Behind the waist motor of a robot arm, two plugs and their bent leads need cover from knocks and falling dirt. The guard stands on the flat tail of the turning head, whose top is the datum for height; distances count backward from the motor's axis. The tail is 120 mm wide, ends at 213 mm and has two M4 threads at 186 mm, 72 mm apart. The motor's top is at a height of 69 mm. Its plugs start 44 mm behind the axis and point backward at 53 mm height, and their leads bend down within 125 mm of the axis. The guard turns with the head and carries nothing but an occasional hand. Fitters must be able to take it off to reach the plugs. 1,000 are made each year.

With no working load, one piece of 2 mm DC01 sheet does the job: laser cut, bent four times, tumbled so that its edges are safe to touch, and painted.

A 46 mm foot takes the two screws, so the guard comes off with one tool. From it the back rises at 78° to a height of 92 mm. At its foot it stands 156 mm behind the axis, clear of the leads. A 96 mm roof then runs forward over the leads and the plugs, 23 mm above the motor's top. It ends 40 mm behind the axis, just past the start of the plugs; a 56 mm roof would end at 80 mm and leave their first 36 mm open to falling dirt.

Two side wings, up to 50 mm deep, close the flanks and stiffen the back. They start 8 mm above the lower bend and stop 6 mm short of the upper one, so that no two bends meet in a corner. Over the wings the guard is 112 mm wide, inside the tail's 120.

CAD program (CadQuery, mm):

```python
"""Cable guard. x runs forward from the foot's rear edge, 202 mm behind the motor's axis, and z up from the tail's top.

GUARD_HOLES are the tail's threads; there x counts from the motor's axis.
"""

import math
import cadquery as cq
from cadquery.selectors import NearestToPointSelector

CLEAR = {3: 3.4, 4: 4.5, 5: 5.5, 6: 6.6, 8: 9, 10: 11, 12: 13.5, 14: 15.5, 16: 18}
GUARD_HOLES = [(-186, -36), (-186, 36)]
SHEET = 2
GUARD_W, GUARD_FOOT, GUARD_RISE, GUARD_TOP, GUARD_ANGLE, GUARD_X = 104, 46, 92, 96, 78, -202  # the top reaches over the plugs, which start 44 mm behind the axis
GUARD_WING = [(8, 0), (88, 0), (88, 34), (20, 50)]  # up the slope, and out from the bend

angle = math.radians(GUARD_ANGLE)
lean, skew = GUARD_RISE / math.tan(angle), SHEET * math.tan(angle / 2)
knee, end = GUARD_FOOT + lean, GUARD_FOOT + lean + GUARD_TOP

# foot, slope and top
guard = (
    cq.Workplane("XZ")
    .polyline([(0, 0), (GUARD_FOOT, 0), (knee, GUARD_RISE), (end, GUARD_RISE), (end, GUARD_RISE + SHEET),
               (knee - skew, GUARD_RISE + SHEET), (GUARD_FOOT - skew, SHEET), (0, SHEET)])
    .close()
    .extrude(GUARD_W / 2, both=True)
    .edges(NearestToPointSelector((GUARD_FOOT, 0, 0))
           + NearestToPointSelector((knee - skew, 0, GUARD_RISE + SHEET)))
    .fillet(2 * SHEET)
    .edges(NearestToPointSelector((GUARD_FOOT - skew, 0, SHEET))
           + NearestToPointSelector((knee, 0, GUARD_RISE)))
    .fillet(SHEET)
)

# wings, bent back from the slope's sides; the plane's x is the bend's axis
edge = cq.Plane(
    origin=(GUARD_FOOT + SHEET * math.sin(angle), -GUARD_W / 2, -SHEET * math.cos(angle)),
    xDir=(math.cos(angle), 0, math.sin(angle)),
    normal=(0, -1, 0),
)
bend = (
    cq.Workplane(edge)
    .moveTo(GUARD_WING[0][0], SHEET)
    .rect(GUARD_WING[1][0] - GUARD_WING[0][0], SHEET, centered=False)
    .revolve(90, (0, 0, 0), (1, 0, 0))
)
wing = (
    cq.Workplane(edge)
    .workplane(offset=SHEET)
    .polyline([(x, -out) for x, out in GUARD_WING])
    .close()
    .extrude(SHEET)
    .union(bend)
)
guard = guard.union(wing).union(wing.mirror("XZ"))

holes = (
    cq.Workplane("XY")
    .pushPoints([(x - GUARD_X, y) for x, y in GUARD_HOLES])
    .circle(CLEAR[4] / 2)
    .extrude(SHEET)
)

result = guard.cut(holes)
```
